The water key of a trumpet swings on a pin between two ears. Design that pin, so that it can be taken out with a small screwdriver to change the cork or spring.

Zero is the inner face of the far ear. This ear is tapped M2.5 x 0.45 right through, 4.3 mm deep. The near ear runs from 8.8 to 10.3 mm and has a plain 3.1 mm hole. The lever's hub, also bored 3.1 mm, fills 4.8 to 8.7 mm, and a coil spring of 3.4 mm inside diameter takes the rest.

The lever turns 14 degrees and must stay free however hard the pin is tightened. The load across it is up to 20 N. It lives in water and sweat. We need 1,000 a year.

If the head did the clamping, tightening would squeeze the ears onto the lever. So the pin has a shoulder that locks against the far ear's inner face. The 3 mm shank is 10.6 mm long, which leaves the head 0.3 mm clear of the near ear.

The shank has 0.1 mm of play in the hub and 0.4 mm in the spring. The near ear's hole is loose too, so the pin stands out from the far ear alone: 20 N at the hub's middle, 6.75 mm out, gives 135 N mm, or 51 MPa in the shank.

Beyond the shoulder, a 1.2 mm relief, 1.9 mm thick, lets the shoulder seat fully. It is the weakest section: if the shoulder worked loose and the relief took the load alone, its thread end, 7.95 mm from the hub's middle, would carry 159 N mm and see 159 / 0.673 = 236 MPa. That is about where annealed 303 yields, so the screw must be kept tight. The thread then engages over about 2.7 mm and ends 0.1 mm inside the ear.

The head is a 5 mm dome with a slot 1 mm wide and 0.8 mm deep. I turn the screw from stainless 303, which cuts cleanly at this size and needs no plating.

The model, in CadQuery:

```python
"""Key screw. Z = 0 is the underside of the head; the far ear's inner face, the brief's zero, is at z = -10.6."""

import cadquery as cq

EAR_IN = 4.4
EAR_OUT = 5.9
EAR_BOSS = 8.7
PIVOT_PIN = 3
PIVOT_SCREW = 2.5
PIVOT_RELIEF = 1.2
SCREW_HEAD = EAR_OUT + 0.3
SCREW_SHOULDER, SCREW_TIP = -SCREW_HEAD - EAR_IN, 0.1 - SCREW_HEAD - EAR_BOSS
SCREW_SLOT = 1
SCREW_SLOT_DEEP = 0.8

screw = (
    cq.Workplane("XZ")
    .moveTo(0, SCREW_TIP)
    .lineTo((PIVOT_SCREW - 0.6) / 2, SCREW_TIP)
    .lineTo(PIVOT_SCREW / 2, SCREW_TIP + 0.3)
    .lineTo(PIVOT_SCREW / 2, SCREW_SHOULDER - PIVOT_RELIEF)
    .lineTo((PIVOT_SCREW - 0.6) / 2, SCREW_SHOULDER - PIVOT_RELIEF)
    .lineTo((PIVOT_SCREW - 0.6) / 2, SCREW_SHOULDER)
    .lineTo(PIVOT_PIN / 2, SCREW_SHOULDER)
    .lineTo(PIVOT_PIN / 2, 0)
    .lineTo(2.5, 0)
    .lineTo(2.5, 0.8)
    .radiusArc((1.25, 1.8), -1.6)
    .lineTo(0, 1.8)
    .close()
    .revolve(360, (0, 0, 0), (0, 1, 0))
)

slot = cq.Workplane("XY", origin=(0, 0, 1.8)).box(6, SCREW_SLOT, 2 * SCREW_SLOT_DEEP)

result = screw.cut(slot)
```
